Could you lay out the panel that carries the electrics inside a turntable's cabinet? It hangs level from four M4 standoffs, and the components hang under it. Datum: the middle of the standoffs, seen from below, y toward the front.

Standoffs: (±65, ±40). Components, each held by M4 screws driven from below: a 35 mm mounting rail, 146 long, along x, at (±50, 0); a capacitor's ear at (26.5, −71); cable clips at (−44.5, −92), (−40, 77) and (−10, −73). Together they weigh about 0.4 kg. There is no access from above once the panel is up.

Room: a gear motor at x −77, the side wall at x 94, the controller's box at y 110 and the rear wall at y −198. The mains cord comes in from the rear wall at x −56. Dry but warm, some vibration. 300 a year.

A flat panel is enough for 0.4 kg, so I cut it by laser from 2 mm 5052-H32 aluminium, which is light and doesn't rust.

It is 148 × 170 mm. The width takes the 146 mm rail and leaves 3 mm to the motor. Only the cord clip lies further back, at y −92, so I add a tongue there, 42 × 17 mm, and don't lengthen the whole panel. All corners have 4 mm radii to spare hands and wires.

Nobody can hold a nut above the panel, and 2 mm of aluminium has fewer than three turns of M4 thread. The six component holes are therefore 5.4 mm, for press-in nuts. Such nuts need an accurate hole, so these are drilled in a jig. The four standoff holes are plain 4.5 mm clearance holes.

The model, in build123d:

```python
"""Terminal plate. The parts stand on z = 0."""

from itertools import accumulate
from build123d import *

TERMINAL_PLATE_X, TERMINAL_PLATE_L, TERMINAL_PLATE_W, TERMINAL_PLATE_T = 104, 148, 170, 2
TERMINAL_PLATE_R = 4  # its corners
TONGUE_W, TONGUE_L = 42, 17  # at its rear left corner, for the cord clip
STANDOFF_PITCH_X, STANDOFF_PITCH_Y = 130, 80
LOOM_CLIP_AT, MOTOR_CLIP_AT, CAPACITOR_AT, CORD_CLIP_Y = (-40, 66), (-10, -62), (51, -71), -92  # from the terminal plate's middle, seen from below
CLINCH_HOLE = 5.4
CLIP_REACH = 8
CORD_CLIP_D, WIRE_CLIP_D = 7, 6
CLEAR = {4: 4.5, 5: 5.5, 6: 6.6, 8: 9}  # ISO 273
DIN_SLOTS = 5
DIN_SLOT_PITCH = 25
BLOCK_W = 5.2
END_PLATE_W = 2  # closes a block's open side, and parts one circuit from the next
END_STOP_W = 6
SUPPLY_POLES = ("PE", "N", "L")  # from left to right; the contactor follows, then
DRIVE_GROUPS = (("1",), ("2", "3"), ("4", "5", "E"), ("6", "7", "8", "9", "10"))  # coil, controller's supply, tachogenerator and earth, windings
CONTACTOR_W = 45
CAPACITOR_HX = 24.5  # from the middle of the case to the hole


def terminal_groups(groups):
    """The widths of terminal blocks in groups, each closed by an end plate."""
    widths = {}
    for group in groups:
        widths.update(dict.fromkeys(group, BLOCK_W))
        widths[f"{group[-1]} plate"] = END_PLATE_W
    return widths


ROW = {  # what stands on the mounting rail, with its width
    "left stop": END_STOP_W, **terminal_groups([pole] for pole in SUPPLY_POLES),
    "contactor": CONTACTOR_W, **terminal_groups(DRIVE_GROUPS), "right stop": END_STOP_W,
}
ROW_X = {name: end - (ROW[name] + sum(ROW.values())) / 2 for name, end in zip(ROW, accumulate(ROW.values()))}
GLAND_X = TERMINAL_PLATE_X + round(ROW_X["N"])  # on the rear wall, in line with the supply terminals
CORNERS = [(1, 1), (-1, 1), (-1, -1), (1, -1)]
STANDOFF_HOLES = [(i * STANDOFF_PITCH_X / 2, j * STANDOFF_PITCH_Y / 2) for i, j in CORNERS]
DIN_HOLES = [(i * (DIN_SLOTS // 2) * DIN_SLOT_PITCH, 0) for i in (-1, 1)]
CORD_CLIP = Pos(GLAND_X - TERMINAL_PLATE_X, CORD_CLIP_Y)
LOOM_CLIP, MOTOR_CLIP = Pos(*LOOM_CLIP_AT) * Rot(0, 0, 90), Pos(*MOTOR_CLIP_AT) * Rot(0, 0, -90)
CLIP_HOLES = [tuple((clip * Pos(d / 2 + CLIP_REACH, 0)).position)[:2] for clip, d in ((CORD_CLIP, CORD_CLIP_D), (LOOM_CLIP, WIRE_CLIP_D), (MOTOR_CLIP, WIRE_CLIP_D))]
CAPACITOR_EAR_HOLE = (CAPACITOR_AT[0] - CAPACITOR_HX, CAPACITOR_AT[1])
CLINCH_HOLES = [*DIN_HOLES, CAPACITOR_EAR_HOLE, *CLIP_HOLES]

with BuildPart() as plate:
    with BuildSketch() as outline:
        Rectangle(TERMINAL_PLATE_L, TERMINAL_PLATE_W)
        with Locations((-TERMINAL_PLATE_L / 2, -TERMINAL_PLATE_W / 2)):
            Rectangle(TONGUE_W, TONGUE_L, align=(Align.MIN, Align.MAX))
        fillet(outline.vertices(), TERMINAL_PLATE_R)
    extrude(amount=-TERMINAL_PLATE_T)
    with Locations(*STANDOFF_HOLES):
        Hole(CLEAR[4] / 2)
    with Locations(*CLINCH_HOLES):
        Hole(CLINCH_HOLE / 2)

result = plate.part
```
